Two mesh panels close the sides of a pool robot's filter cartridge. At the top they need a fastener that ties both to the cartridge and that the owner can take off to rinse them.

Datum: the cartridge's top face, on its middle plane; x across, z up.

- Each panel has an upright ear: |x| = 18 to 21, 13 mm wide along the cartridge, 10 mm high. The outer face of its tip slopes inward as a lead-in.
- Between them stands a split prong, 3 mm in x and 8 mm wide. Its barbs, 0.7 mm a side, begin at z = 10.1. They are square underneath, so the prong's halves must be pinched together to free the fastener.
- A clogged panel pushes each ear outward with 20 N.
- The ears may not rattle.
- Opened by hand many times, in chlorinated water.
- Four per robot, 400,000 a year.

The clip is a small bridge with three holes: one for the prong, one for each ear. Acetal is springy and stands repeated snapping; the clip is injection moulded, with the parting along its underside, so no slide is needed. Chlorine attacks acetal, though slowly at the strength of pool water; how many seasons the clip lasts is still to be tested.

It is 52 x 20 mm and 2 mm thick. The ends lie flat on the cartridge. The middle rises 8 mm, which brings its upper face to z = 10, just under the barbs.

The ear slots run from |x| = 17.5 to 20.8. Their outer edge lies 0.2 mm inside the ear's outer face, so pushing the clip down over the sloped tips draws both panels in. Edges that only just met the ears would let some rattle, for mouldings of this size vary by 0.1 to 0.2 mm a side. The arched middle stretches by the 0.2 mm and holds each ear with about 10 N. Outside each slot a bar 5.2 mm wide remains: 20 N x 13.4 / 8 = 34 N mm, or about 4 MPa. The raised middle carries more, because the ears pull 8 mm below it: 20 N x 8 = 160 N mm. Beside the prong's hole 11.8 x 2 mm remains, so that is about 20 MPa, a third of acetal's strength. The same pull opens the inside corners under the middle, at |x| = 7. Over the full 20 mm of width it makes 12 MPa there, which a sharp corner would raise about threefold. Each corner therefore has a 1 mm radius, half the clip's thickness, which keeps the rise to about 1.5 times, or 18 MPa. The 5 mm that stands out past the panel also gives a finger something to pull.

The model, in build123d:

```python
"""Cartridge clip."""

from build123d import *

SIDES = (1, -1)
CART_W = 36
TONGUE_T = 3
FILTER_T = 3
CLIP_L = 52
CLIP_W = 20
CLIP_T = 2
CLIP_RISE = 8
EAR_W = 13
PRONG_W = 8
EAR_GRIP = 0.2  # by which each slot draws its ear inward
CORNER_R = 1  # inside corners under the raised middle, which the ears pull open


def both_ways(half):
    """An outline from its half on the plus side."""
    return [*half, *((-a, b) for a, b in reversed(half))]


def clip_line():
    return [(7, CLIP_RISE), (13, 0), (CLIP_L / 2, 0)]


with BuildPart() as clip:
    with BuildSketch(Plane.XZ):
        Polygon(*both_ways([(8, CLIP_RISE + CLIP_T), (14, CLIP_T), (CLIP_L / 2, CLIP_T), *clip_line()[::-1]]), align=None)
    extrude(amount=CLIP_W / 2, both=True)
    fillet(clip.edges().filter_by(Axis.Y).filter_by_position(Axis.Z, CLIP_RISE - 1, CLIP_RISE + 1), CORNER_R)
    with BuildSketch():
        RectangleRounded(CLIP_L, CLIP_W, 4)
        Rectangle(TONGUE_T + 0.4, PRONG_W + 0.2, mode=Mode.SUBTRACT)
        with Locations([(s * ((CART_W + FILTER_T - 0.3) / 2 - EAR_GRIP), 0) for s in SIDES]):
            Rectangle(FILTER_T + 0.3, EAR_W + 0.4, mode=Mode.SUBTRACT)
    extrude(amount=20, mode=Mode.INTERSECT)

result = clip.part
```
